This little shaft takes drive from one wheel and passes it to the next in a servo's gear train. Zero is the top face of its lower bearing.

Both bearings are 1 x 3 x 1 mm: the lower from -1 to 0, the upper from 2.9 to 3.9. Only their inner rings may be touched endways.

It carries a 1.1 mm thick wheel with a 3.00 mm bore, between 0.2 and 1.3. It drives a 28-tooth wheel, module 0.3, shift -0.45, tip diameter 8.73, 5.55 mm away, teeth from 1.5 to 2.7. Reduction should be about 3.1:1.

Peak torque is 21 mN m, speed 6,300 rpm, greased. Yearly quantity 1,200.

At 3.1:1 the pinion has nine teeth, shifted outward by 0.45 against undercut; with the wheel's opposite shift the centre distance stays 5.55 mm. The tips are at 3.48 mm.

One pass of the hob cuts the teeth over the whole middle. Where the wheel sits, the blank is turned down to 3.012 mm, so the wheel presses on with 0.012 mm of interference and comes up against the full-height teeth. That shoulder costs no extra length.

Short collars of 1.4 mm meet only the bearings' inner rings. They are 2.8 mm apart between rings 2.9 apart, so the gear floats by 0.1 and never pinches the bearings. The 1 mm journals run 0.3 mm past the bearings, with chamfered ends.

The steel is 16MnCr5, case-hardened for the teeth with a tough core for the thin journals. Journals and wheel seat are ground afterwards.

The part in CadQuery (millimetres):

```python
"""First pinion.

The solid's z = 0 is the shaft's lower end, 1.3 mm below the brief's zero.
The height constants (FIRST_FLOOR, DECK, WHEEL_1_Z, WHEEL_2_Z) count from the underside of the servo's bottom cover.
"""

import math
import cadquery as cq

LEAD_IN = 0.3
PRESSURE_ANGLE, DEDENDUM = 20, 1.25
THIN_FAST = 0.015
MODULE, TEETH, SHIFT, ADDENDUM = 0.3, 9, 0.45, 0.85
STUB_1 = 3
STUB_PRESS = 0.012
ABUTMENT = 1.4
FIRST_FLOOR = 28.3
DECK = 31.2
FLOAT = 0.1
WHEEL_1_Z = (28.5, 29.6)
WHEEL_2_Z = (29.8, 31)
BEARING_BORE, BEARING_WIDTH = 1, 1

TIP_D = MODULE * (TEETH + 2 * (SHIFT + ADDENDUM))
ROOT_D = MODULE * (TEETH + 2 * (SHIFT - DEDENDUM))
BASE_D = MODULE * TEETH * math.cos(math.radians(PRESSURE_ANGLE))


def involute(angle):
    return math.tan(angle) - angle


def half_tooth(d):
    """Half the angle that a tooth spans at a diameter."""
    flank = math.radians(PRESSURE_ANGLE)
    thick = MODULE * (math.pi / 2 + 2 * SHIFT * math.tan(flank)) - THIN_FAST
    return math.degrees(thick / (MODULE * TEETH) + involute(flank) - involute(math.acos(BASE_D / d)))


def polar(radius, angle):
    return radius * math.cos(math.radians(angle)), radius * math.sin(math.radians(angle))


def stepped(foot, *rows):
    """The steps (diameter, from, to) of a shaft above its own foot, from rows (diameter, height of the step's top)."""
    heights = [foot, *[top for _, top in rows]]
    return [(d, low - foot, top - foot) for (d, top), low in zip(rows, heights)]


FIRST_FOOT = FIRST_FLOOR - BEARING_WIDTH - LEAD_IN
FIRST_STEPS = stepped(FIRST_FOOT, (BEARING_BORE, FIRST_FLOOR), (ABUTMENT, WHEEL_1_Z[0]), (STUB_1 + STUB_PRESS, WHEEL_1_Z[1]), (TIP_D, WHEEL_2_Z[1]),
                      (ABUTMENT, DECK - FLOAT), (BEARING_BORE, DECK + BEARING_WIDTH + LEAD_IN))


def tooth_gap(z, height):
    """What the hob takes from a blank between two teeth; one tooth stands on +x."""
    base_r, root_r, outer_r = BASE_D / 2, ROOT_D / 2, TIP_D / 2 + 0.01
    radii = [base_r + share * (outer_r - base_r) for share in (0, 0.1, 0.3, 0.6, 1)]
    side = [(r, half_tooth(2 * r)) for r in radii]
    near, far = [polar(r, a) for r, a in side], [polar(r, 360 / TEETH - a) for r, a in side]
    return (
        cq.Workplane("XY", origin=(0, 0, z))
        .spline(near)
        .lineTo(*polar(outer_r + MODULE, 180 / TEETH))
        .lineTo(*far[-1])
        .spline(far[::-1])
        .threePointArc(polar(root_r, 180 / TEETH), near[0])
        .close()
        .extrude(height)
    )


low, top = WHEEL_1_Z[0] - FIRST_FOOT, WHEEL_2_Z[1] - FIRST_FOOT
stub_r = (STUB_1 + STUB_PRESS) / 2

blank = (
    cq.Workplane("XZ")
    .polyline([(0, 0), *[(d / 2, z) for d, start, end in FIRST_STEPS for z in (start, end)], (0, FIRST_STEPS[-1][2])])
    .close()
    .revolve(360, (0, 0, 0), (0, 1, 0))
)
blank = blank.faces("<Z or >Z").edges().chamfer(LEAD_IN)
blank = (
    blank.edges("%CIRCLE")
    .filter(lambda e: abs(e.radius() - stub_r) < 1e-4 and abs(e.Center().z - low) < 1e-4)
    .chamfer(LEAD_IN)
)

gap = tooth_gap(low, top - low)
for k in range(TEETH):
    blank = blank.cut(gap.rotate((0, 0, 0), (0, 0, 1), k * 360 / TEETH))

result = blank
```
